Two upright 8 mm steel plates, welded to a hub about 180 mm further down, share a cross pin at their top from which a pair of cylinders hangs on the outside. The pin is 19.95 mm thick. Between the plates, whose inner faces are 80 mm apart, something has to keep them from leaning together when the machine is knocked from the side with about 0.5 kN. It must drop into place by hand between the finished plates before the pin is pushed through, and it must not turn the pin's removal into a struggle. The place is open to rain. 100 a year.

A loose sleeve on the pin does this without a weld or screw. Its length is 79.5 mm: 0.25 mm at each end lets it drop between plates that welding has pulled slightly, and still stops them from leaning inward.

The bore of 20.5 mm clears the pin by about half a millimetre, so the pin finds its way through and comes out freely. With an outside diameter of 28 mm the sleeve has 286 mm² of section, and 0.5 kN is under 2 MPa. Strength therefore does not choose the steel; quick turning does. I use free-cutting bar, drilled, chamfered at all edges, parted and faced, then zinc plated against rain.

The part in CadQuery (millimetres):

```python
"""Tilt spacer."""

import cadquery as cq

FLOAT = 0.25  # is left at each side of a stack between welded plates
EDGE = 0.5  # lead-in chamfer
SPACER_D, SPACER_BORE = 28, 20.5
HOUSING_D = 80

d = SPACER_D
bore = SPACER_BORE
length = HOUSING_D - 2 * FLOAT

sleeve = (
    cq.Workplane("XY")
    .circle(d / 2)
    .circle(bore / 2)
    .extrude(length)
    .faces("<Z or >Z")
    .edges()
    .chamfer(EDGE)
)

result = sleeve
```
